A robot's touch screen sits in a two-part housing on a mast. This is the front part, which frames the screen; 500 are needed a year.

Datum: front face z = 0, forward positive; middle of the lower edge x = y = 0.

- Rear half: meets this part at z −10 with an outline of 188 × 157 mm, corner radius 14. Its tongue stands 2 mm forward, 1.4 mm in from the outside.
- Four M3 screws come from behind at x ±79, y 12 and 145. The rear half's pillars end at z −14.
- Screen: cover glass 172 × 106 × 1.1 mm, centred at y 70, to lie flush and be glued in. Behind it is a panel 164 × 99 mm.
- A person may pull on the housing with 200 N.
- People touch it all day: no sharp edges, no visible screws.

Screen seat, screw bosses and the rebate for the tongue belong in one piece, and cutting all that from solid 500 times a year would cost more than a simple mould. I mould it in ABS with 2.5 mm walls. Everything draws straight out, front from the cavity and bosses from the core, so the tool needs no slides. The outside has 1.5 degrees of draft and a 3 mm rounded edge.

The glass drops into a recess of 173 × 107 mm, 1.1 mm deep. That is the thickness of the glass alone: as drawn, on adhesive tape 0.2 mm thick, it stands 0.2 mm proud and is not flush. The recess must be made 1.3 mm deep before the mould is cut; the ledge is then still 1.2 mm thick. Behind it an opening of 166 × 101 mm passes the panel and leaves a ledge 3 to 3.5 mm wide for the adhesive.

Four bosses reach back to z −14 and take brass M3 inserts, so the screws stay hidden and can be undone often. A pull of 200 N is 50 N for each if they share it evenly. The rebate leaves the tongue 0.25 mm of play.

The model, in CadQuery:

```python
"""Head bezel."""

from math import radians, tan
import cadquery as cq

HEAD = (188, 157, 48)
HEAD_R = 14
HEAD_WALL, BEZEL_D, DRAFT, HEAD_EDGES = 2.5, 10, 1.5, (3, 5)
GLASS, GLASS_V, PANEL = (172, 106, 1.1), 70, (164, 99, 5)
HEAD_SCREWS = [(x, v) for x in (-79, 79) for v in (12, HEAD[1] - 12)]
JOINT_Z = -14
INSERTS = {3: (4, 5), 4: (5, 6)}  # hole, length


def turned(*profile):
    """A solid of revolution about z, from (radius, z) corners."""
    return cq.Workplane("XZ").polyline(profile).close().revolve(360, (0, 0, 0), (0, 1, 0))


def rounded_rect(width, height, r):
    return cq.Sketch().rect(width, height).vertices().fillet(r)


ROOT_R = 0.7
HEAD_STEP, STEP_PLAY = (1.4, 2), 0.25  # the tongue between the halves: from the outside, and high


def head_half(depth, edge, wall=0):
    """The outside of one half, drafted from the parting over depth; with wall, the room in it."""
    return (
        cq.Workplane("XY", origin=(0, HEAD[1] / 2, -BEZEL_D))
        .placeSketch(rounded_rect(HEAD[0] - 2 * wall, HEAD[1] - 2 * wall, HEAD_R - wall))
        .extrude(depth - wall, taper=DRAFT)
        .faces(">Z")
        .edges()
        .fillet(max(edge - wall, 1))
    )


def head_step(inset, height):
    return (
        cq.Workplane("XY", origin=(0, HEAD[1] / 2, -BEZEL_D))
        .placeSketch(rounded_rect(HEAD[0] - 2 * inset, HEAD[1] - 2 * inset, HEAD_R - inset))
        .extrude(height)
    )


def screw_boss(at, z0, z1, r):
    """A boss with 1 degree of draft. It stands on a wall at z0, and is rounded into it."""
    foot, sunk = r + abs(z1 - z0) * tan(radians(1)), z0 + (ROOT_R if z1 < z0 else -ROOT_R)
    profile = (
        cq.Sketch()
        .polygon([(0, sunk), (foot + 2 * ROOT_R, sunk), (foot + 2 * ROOT_R, z0), (foot, z0), (r, z1), (0, z1), (0, sunk)])
        .vertices(cq.selectors.NearestToPointSelector((foot, z0, 0)))
        .fillet(ROOT_R)
    )
    post = cq.Workplane("XZ").placeSketch(profile).revolve(360, (0, 0, 0), (0, 1, 0))
    return post.translate((*at, 0))


def insert_pin(at, mouth, floor):
    """The hole in a boss: a seat for an M3 insert, and a drafted core under it."""
    seat = mouth + (INSERTS[3][1] + 1) * (1 if floor > mouth else -1)
    pin = turned((0, mouth), (INSERTS[3][0] / 2, mouth), (INSERTS[3][0] / 2, seat), (INSERTS[3][0] / 2 - 0.2, floor), (0, floor))
    return pin.translate((*at, 0))


bezel = (
    head_half(BEZEL_D, HEAD_EDGES[0])
    .cut(head_half(BEZEL_D, HEAD_EDGES[0], HEAD_WALL))
    .cut(head_step(HEAD_STEP[0] - STEP_PLAY, HEAD_STEP[1] + STEP_PLAY))
)
for at in HEAD_SCREWS:
    bezel = bezel.union(screw_boss(at, -HEAD_WALL, JOINT_Z, 3.6))
    bezel = bezel.cut(insert_pin(at, JOINT_Z, -HEAD_WALL))

window = cq.Workplane("XY", origin=(0, GLASS_V, 0))
glass_seat = window.placeSketch(rounded_rect(GLASS[0] + 1, GLASS[1] + 1, 3.5)).extrude(-GLASS[2])
panel_opening = window.placeSketch(rounded_rect(PANEL[0] + 2, PANEL[1] + 2, 1)).extrude(-HEAD_WALL)

result = bezel.cut(glass_seat).cut(panel_opening)
```
